- Holds two shock absorbers at the end of a linear-motor bed and takes their thrust when a slide overruns its travel.
- Datum: the top of the steel deck, on its middle line. The deck is 359 mm wide and 19.5 mm thick, and may be tapped where needed.
- Absorbers: axes ±138 mm from the middle, 78 mm up. Body 45 mm in diameter, reaching 78 mm behind a flange with four 9 mm holes on a 58 mm square. The flange faces the slide.
- A cover plate, 19 mm thick, closes the outer side; 11 mm holes at ±30 and ±147 mm, 20 mm up.
- Blow: 1,700 J over 75 mm, shared by both absorbers.
- It comes off for work on the slides.
- Four needed a year.

The blow sets the size: 1,700 J over 75 mm is 23 kN at best, acting 78 mm above the deck. A solid bar of 6061-T6, sawn to 360 mm from 80 × 115 mm stock and drilled, takes it without welds.

Eight M12 screws run down through the full height. At 40 kN preload and a friction of 0.15 they hold 48 kN against sliding. Bare heads would press on the aluminium with about 440 MPa, sink in and lose part of that preload, as it yields near 275 MPa; each head needs a hardened washer, 24 mm across, which brings this down to 130 MPa. Tipping about the outer edge pulls the inner row with about 6.5 kN a screw. They stand at ±55 and ±90 mm, between the absorber bores.

The 80 mm depth hides the absorbers' 78 mm tails, so the cover plate lies flat. Each absorber passes a 46 mm bore and is screwed to the inner face with M8, 21 mm deep. Only 4 mm of metal is left above the upper M8 threads, which I accept because the thrust presses the flange onto the bar.

The model, in build123d:

```python
"""Stop bar."""

import math
from collections import namedtuple
from build123d import *

YP = (0, 1, 0)
YN = (0, -1, 0)
ZN = (0, 0, -1)
UPRIGHT = (Align.CENTER, Align.CENTER, Align.MIN)
BOTH = (-1, 1)
PITCH = {3: 0.5, 4: 0.7, 5: 0.8, 6: 1, 8: 1.25, 10: 1.5, 12: 1.75, 16: 2, 20: 2.5}
TAP_DRILL = {3: 2.5, 4: 3.3, 5: 4.2, 6: 5, 8: 6.8, 10: 8.5, 12: 10.2, 16: 14, 20: 17.5}
CLEAR = {3: 3.4, 4: 4.5, 5: 5.5, 6: 6.6, 8: 9, 10: 11, 12: 13.5}
DRILL_POINT = 118
EDGE_BREAK = 0.3  # filed or ground by hand on cut pieces that are too large to tumble
BED_W = 360
STOP_T, STOP_H, STOP_BAR_SCREWS = 80, 115, [(x, y) for x in (-90, -55, 55, 90) for y in (-24, 24)]
END_BOLTS = (-147, -30, 30, 147)
END_BOLT_Z = 20
ABSORBER_X = 138
ABSORBER_Z = 78
ABSORBER_D = 45
ABSORBER_HOLES = 58
Bore = namedtuple("Bore", "at along d depth tap tap_depth end ream cone pitch", defaults=(0, 0, "open", False, 0, 0))


def corners(w, h):
    return [(a * w / 2, b * h / 2) for a in BOTH for b in BOTH]


def blind_thread(at, along, size, depth):
    return Bore(at, along, TAP_DRILL[size], depth + 3 * PITCH[size], size, depth, "point")


def drill(bores):
    """Cuts a table of holes into the piece in hand."""
    cutters = []
    for b in bores:
        plane = Plane(b.at, z_dir=b.along)
        cutters.append(Solid.make_cylinder(b.d / 2, b.depth, plane))
        if b.tap:
            cutters.append(Solid.make_cylinder(b.tap / 2, b.tap_depth, plane))
        if b.cone:
            cutters.append(Solid.make_cone(b.cone / 2, 1, b.cone / 2 - 1, plane))
        if b.end == "point":
            cutters.append(Solid.make_cone(b.d / 2, 0, b.d / 2 / math.tan(math.radians(DRILL_POINT / 2)), plane.offset(b.depth)))
    add(cutters, mode=Mode.SUBTRACT)


ABSORBER_SCREWS = corners(ABSORBER_HOLES, ABSORBER_HOLES)
STOP_BAR_BORES = [Bore((x, y, STOP_H), ZN, CLEAR[12], STOP_H) for x, y in STOP_BAR_SCREWS] + [blind_thread((x, -STOP_T / 2, END_BOLT_Z), YP, 10, 24) for x in END_BOLTS]
STOP_BAR_BORES += [Bore((s * ABSORBER_X, STOP_T / 2, ABSORBER_Z), YN, ABSORBER_D + 1, STOP_T) for s in BOTH]
STOP_BAR_BORES += [blind_thread((s * ABSORBER_X + x, STOP_T / 2, ABSORBER_Z + z), YN, 8, 21) for s in BOTH for x, z in ABSORBER_SCREWS]

with BuildPart() as bar:
    Box(BED_W, STOP_T, STOP_H, align=UPRIGHT)
    chamfer(bar.faces().filter_by(Plane.YZ).edges(), EDGE_BREAK)
    drill(STOP_BAR_BORES)

result = bar.part
```
